This part is the floor of a six-legged robot's body. It carries six hip servos, the battery and an upright connector board. 400 a year, indoor use. Datum: body centre on the floor's upper face, front toward -x.

- Hip axes: (±120, ±60), legs pointing out at 45°, and (0, ±100). Each servo takes four M2 screws, 30.5 mm inward from its axis at ±13.5 mm and 36 mm inward at ±8 mm.
- Keep 20 mm clear of every hip axis, where the legs swing.
- Four M3 posts at (±72, ±36) carry a deck 40 mm above.
- The pack, 138 x 42 x 27 mm and 0.37 kg, lies centred on a 2 mm pad. Two 20 mm straps at x = ±56 pass under it.
- A 32 x 18 x 6 mm cushion must be backed up at x = -75, centred 20 mm high.
- Ahead of it the board needs two M3 fixings, 8 and 32 mm high.
- Each hip passes in up to 1.85 N·m.

The floor and the battery's front stop can be one piece, which saves a bracket and its screws. I laser-cut it from 2 mm 5052-H32, bend it once, then tumble and anodise it.

The stop is a tab 32 mm wide, as wide as the cushion. It comes from the plate's own front end and bends up at 2 mm inside radius, with its rear face at x = -75. It stands 36 mm high, 4 mm short of the deck. The opening it leaves is 36 mm wide, and two small slots relieve the ends of the bend. Two 3.4 mm holes in the tab take the board's posts.

Six lobes reach out to the servos and end 26 mm from the hip axes, 6 mm more than the swing needs. Between them the waist narrows to 88 mm.

The strap slots are 22 x 14 mm, which gives a 20 mm strap 1 mm on each side. An 18 mm bar remains between each pair for the strap to pull against.

The model, in CadQuery:

```python
"""Bottom plate. z = 0 is its lower face; the datum on its upper face lies at z = 2. Front toward -x."""

import math

import cadquery as cq

HIP_X, HIP_Y, HIP_MID_Y = 120, 60, 100
HIPS = {"LF": (-HIP_X, -HIP_Y, -135), "LM": (0, -HIP_MID_Y, -90), "LR": (HIP_X, -HIP_Y, -45),
        "RF": (-HIP_X, HIP_Y, 135), "RM": (0, HIP_MID_Y, 90), "RR": (HIP_X, HIP_Y, 45)}
SHEET, BEND_R = 2, 2
M2_CLEAR, M3_CLEAR = 2.4, 3.4  # ISO 273 medium
FLANGE_X, FLANGE_Y, TAIL_HOLE = (6.5, 14.5, 22.5, 30.5), 13.5, (36, 8)
PLATE_GAP, PLATE_END, WAIST, LOBE_HALF, LOBE_END = 40, 103, 44, 18, 26
SLOT_AT, SLOT = (60, 16), (30, 14)
POST_AT = (72, 36)
BATTERY = (138, 42, 27)
STRAP_X = 56
STRAP_WIDTH = 20
BUFFER = (32, 18, 6)
STOP_X, STOP_HEIGHT, STOP_RELIEF = -BATTERY[0] / 2 - BUFFER[2], 36, 2  # a tab bent up from the bottom plate
HUB_HOLES = [(0, -12), (0, 12)]
CAP_HOLES = [(x, s * FLANGE_Y) for x in FLANGE_X[2:] for s in (1, -1)]
TAIL_HOLES = [(TAIL_HOLE[0], s * TAIL_HOLE[1]) for s in (1, -1)]
HIP_HOLES = CAP_HOLES[2:] + TAIL_HOLES
POSTS = [(sx * POST_AT[0], sy * POST_AT[1]) for sx in (-1, 1) for sy in (-1, 1)]
HIP_SEATS = {leg: cq.Location((x, y, 0), (0, 0, 1), turn + 180) for leg, (x, y, turn) in HIPS.items()}


def at(frame, x, y):
    """Where a point of that frame lies."""
    return (frame * cq.Location((x, y, 0))).toTuple()[0][:2]


def both_sides(corners):
    """The corners, then their mirror images about x."""
    return corners + [(x, -y, r) for x, y, r in corners[::-1]]


def left_and_right(corners):
    """The corners, then their mirror images about y."""
    return corners + [(-x, y, r) for x, y, r in corners[::-1]]


def body_plate():
    """What the two body plates share: six lobes, and the holes for servos and posts."""
    outer, inner = (at(HIP_SEATS["RR"], LOBE_END, y) for y in (-LOBE_HALF, LOBE_HALF))
    quarter = [(LOBE_HALF, HIP_MID_Y - LOBE_END, 3), (LOBE_HALF, WAIST, 18), (outer[0] - outer[1] + WAIST, WAIST, 15),
               (*outer, 3), (*inner, 3), (PLATE_END, inner[1] - inner[0] + PLATE_END, 15)]
    corners = left_and_right(both_sides(quarter))
    body = cq.Workplane("XY").polyline([(x, y) for x, y, _ in corners]).close().extrude(SHEET)
    for x, y, radius in corners:
        body = body.edges("|Z").edges(cq.selectors.NearestToPointSelector((x, y, SHEET / 2))).fillet(radius)
    return (
        body
        .pushPoints([at(seat, x, y) for seat in HIP_SEATS.values() for x, y in HIP_HOLES])
        .circle(M2_CLEAR / 2)
        .cutBlind(SHEET)
        .pushPoints(POSTS)
        .circle(M3_CLEAR / 2)
        .cutBlind(SHEET)
    )


def bottom_plate():
    """With slots for the straps, and the gap that the battery's stop leaves when it is bent up."""
    root, half, side = STOP_X + BEND_R, BUFFER[0] / 2, BUFFER[0] / 2 + STOP_RELIEF
    relief_r = STOP_RELIEF / 2
    straps = (
        cq.Workplane("XY")
        .rarray(2 * STRAP_X, 2 * SLOT_AT[1], 2, 2)
        .rect(STRAP_WIDTH + 2, SLOT[1])
        .extrude(SHEET)
        .edges("|Z")
        .fillet(2)
    )
    gap = (
        cq.Workplane("XY")
        .moveTo(root - PLATE_END, -side)
        .lineTo(root + relief_r, -side)
        .threePointArc((root + 2 * relief_r, -half - relief_r), (root + relief_r, -half))
        .lineTo(root, -half)
        .lineTo(root, half)
        .lineTo(root + relief_r, half)
        .threePointArc((root + 2 * relief_r, half + relief_r), (root + relief_r, side))
        .lineTo(root - PLATE_END, side)
        .close()
        .extrude(SHEET)
    )
    gap_corners = (cq.selectors.NearestToPointSelector((-PLATE_END, side, SHEET / 2))
                   + cq.selectors.NearestToPointSelector((-PLATE_END, -side, SHEET / 2)))
    return body_plate().cut(straps).cut(gap).edges("|Z").edges(gap_corners).fillet(2)


def stop_bend():
    """The quarter bend between the plate and the battery's stop."""
    outer, inner, diagonal = BEND_R + SHEET, BEND_R, math.sqrt(0.5)
    return (
        cq.Workplane("XZ", origin=(STOP_X + BEND_R, 0, SHEET + BEND_R))
        .moveTo(0, -outer)
        .threePointArc((-outer * diagonal, -outer * diagonal), (-outer, 0))
        .lineTo(-inner, 0)
        .threePointArc((-inner * diagonal, -inner * diagonal), (0, -inner))
        .close()
        .extrude(BUFFER[0] / 2, both=True)
    )


def stop_tab():
    """The battery's stop above its bend, with the holes for the hub's posts; y is the height over the body's middle."""
    half, low, high = BUFFER[0] / 2, BEND_R - PLATE_GAP / 2, STOP_HEIGHT - PLATE_GAP / 2
    return (
        cq.Workplane(facing_front(STOP_X, SHEET + PLATE_GAP / 2))
        .polyline([(half, low), (half, high), (-half, high), (-half, low)])
        .close()
        .extrude(SHEET)
        .edges("|X and >Z")
        .fillet(4)
        .pushPoints(HUB_HOLES)
        .circle(M3_CLEAR / 2)
        .cutBlind(SHEET)
    )


def facing_front(x, z):
    """A plane across the body that looks to the front, with its y up."""
    return cq.Plane(origin=(x, 0, z), xDir=(0, -1, 0), normal=(-1, 0, 0))


result = bottom_plate().union(stop_bend()).union(stop_tab())
```
